- Reinforces thin wing cloth where the end of a carbon spar meets the leading-edge rod.
- Datum: the point where the two rods' centre lines cross, with x along the leading edge.
- The leading-edge rod is 1.2 mm thick. The 1.5 mm spar comes in from behind at about 34° to it and stops against it.
- The wing cloth below is 35 g/m² polyester. Its edge lies 1.5 mm ahead of the leading edge's centre line, and the patch must not show beyond it.
- Both rods and the cloth are glued to the patch.
- A gust puts up to 0.8 N on the spar's end.
- It flexes with every wingbeat and must add almost no mass.
- Two a model, 800 a year.

A hard spar end working against a single layer of cloth would wear through it, so a second layer goes between. The same polyester flexes and glues like the wing cloth, and can be laser cut with sealed edges from its offcuts.

The patch measures 17 × 14 mm, with the long side along the leading edge. Set with its front edge 1.2 mm ahead of that rod's centre line, it stays just inside the wing's edge and reaches 12.8 mm behind that line. The spar's last 8 mm or so then rests on it. The cloth is too limp to spread the spar's 0.8 N over the whole patch: the load acts on the glue line under the spar, about 8 × 1 mm, and averages 0.1 MPa. A flexible fabric glue holds 1 MPa or more. Corners of 1.5 mm radius resist peeling. At 35 g/m² the patch weighs less than 0.01 g.

CAD program (CadQuery, mm):

```python
"""Tip patch. The origin is the middle of its underside, 5.8 mm behind the point where the rods' centre lines cross."""

import cadquery as cq

CLOTH_T = 0.1
PATCH, PATCH_R = (17, 14), 1.5  # it doubles the cloth under the leading edge and the spar's tip

patch = (
    cq.Workplane("XY")
    .rect(*PATCH)
    .extrude(CLOTH_T)
    .edges("|Z")
    .fillet(PATCH_R)
)

result = patch
```
